- Holds the lip seal of a robot's forearm roll joint and covers its reducer.
- Datum: the elbow housing's front face and the roll axis.
- Housing: M4 threads on a 60 mm square round the axis, 7.5 deep.
- Reducer: flange Ø70, 7 thick, on that face; the part centres on it.
- Seal: 60 x 72 x 6, its outer side 28.5 ahead of the face.
- The forearm turns 29.5 ahead of the face; its Ø60 spigot enters the seal.
- Outside: blend with a housing and forearm about 80 mm square; no more than 90 across.
- Carries no joint torque. Wet overspray, IP54; 300 a year.

The seal has to run true to the reducer, so its Ø72 bore and the Ø70.2 pilot are cut in one clamping. I mill the part from a 6061 block: it is small and mostly fits, and a casting would need machining nearly all over.

It is 29 mm long, which leaves 0.5 mm to the turning forearm. Outside it measures 78 by 82 mm with cut corners. That gives 3 mm of metal beside the seal, or 2.4 mm where a shallow side panel crosses its bore. The 1.5 mm chamfer round the front edge thins it to 2 mm at the seal's outer side and 1 mm at the bore's mouth.

The four M4 screws sit in the corners, the only places with room outside the seal. Their heads are sunk 15 mm, so M4 x 20 screws reach 6 mm into the housing. A thin bead of sealant on the rear face, between the pilot and the screws, closes the joint with the housing. The rear 11 mm is stepped down by 0.8 mm, and a small dimple marks one side. The band is painted black.

The model, in CadQuery:

```python
"""Band. z = 0 is the elbow housing's front face, and z points ahead along the roll axis: TOP is ahead, REAR and FRONT are the band's two sides."""

import math
import cadquery as cq

LEAD = 0.5  # lead-in chamfers
CLEAR = {3: 3.4, 4: 4.5, 5: 5.5, 6: 6.6, 8: 9, 10: 11}
SINK = {3: 6.2, 4: 8, 5: 9.5, 6: 11, 8: 15}  # counterbores for ISO 4762 heads
ZERO_MARK = (2, 0.8)  # a witness dimple: diameter, depth

ROLL_GEAR_OD = 70
ROLL_SEAL = (60, 72, 6)
BAND = (78, 82)
BAND_CORNER = 7
BAND_RADIUS = 5
BAND_EDGE = 1.5
BAND_LENGTH = 29
BAND_STEP = (11, 0.8)  # at its rear: long, deep
BAND_PANEL, BAND_PANEL_AT, BAND_DOT = (55, 11, 0.6), 19, 4.5  # sunk in both sides: high, long, deep; a dimple behind it
BAND_HOLES = (60, 60)
BAND_SEAT = 14

BAND_OUTLINE = [(i * (BAND[0] / 2 - a), j * (BAND[1] / 2 - b)) for i, j in ((1, 1), (-1, 1), (-1, -1), (1, -1))
                for a, b in ((0, BAND_CORNER), (BAND_CORNER, 0))[::i * j]]

# the stepped block
step = (
    cq.Workplane("XY")
    .polyline(BAND_OUTLINE).close()
    .offset2D(-BAND_STEP[1])
    .extrude(BAND_STEP[0])
    .edges("|Z").fillet(BAND_RADIUS - BAND_STEP[1])
)
band = (
    cq.Workplane("XY", origin=(0, 0, BAND_STEP[0]))
    .polyline(BAND_OUTLINE).close()
    .extrude(BAND_LENGTH - BAND_STEP[0])
    .edges("|Z").fillet(BAND_RADIUS)
    .faces(">Z").edges().chamfer(BAND_EDGE)
    .union(step)
)

# pilot on the reducer, then the seal bore with its lead-in
top = (0, 0, BAND_LENGTH)
band = (
    band.faces(">Z").workplane(origin=top).hole(ROLL_GEAR_OD + 0.2)
    .faces(">Z").workplane(origin=top).hole(ROLL_SEAL[1], ROLL_SEAL[2] + 0.5)
    .faces(">Z").edges("%CIRCLE").edges(cq.selectors.RadiusNthSelector(-1)).chamfer(LEAD)
)

# screw holes and their seats
band = (
    band.faces(">Z").workplane(origin=top)
    .rarray(*BAND_HOLES, 2, 2)
    .cboreHole(CLEAR[4], SINK[4], BAND_LENGTH - BAND_SEAT)
)

# panels
panel = (
    cq.Workplane("YZ", origin=(BAND[0] / 2 - BAND_PANEL[2], 0, BAND_PANEL_AT))
    .rect(*BAND_PANEL[:2])
    .extrude(1)
    .edges("|X").fillet(2)
)
band = band.cut(panel).cut(panel.mirror("YZ"))

# dimple, ending in the drill's point
r, deep = ZERO_MARK[0] / 2, ZERO_MARK[1]
dimple = (
    cq.Workplane("XZ", origin=(BAND_STEP[1] - BAND[0] / 2, 0, BAND_DOT))
    .polyline([(-1, 0), (deep + r * math.tan(math.radians(20)), 0), (deep, r), (-1, r)]).close()
    .revolve(360, (0, 0, 0), (1, 0, 0))
)

result = band.cut(dimple)
```
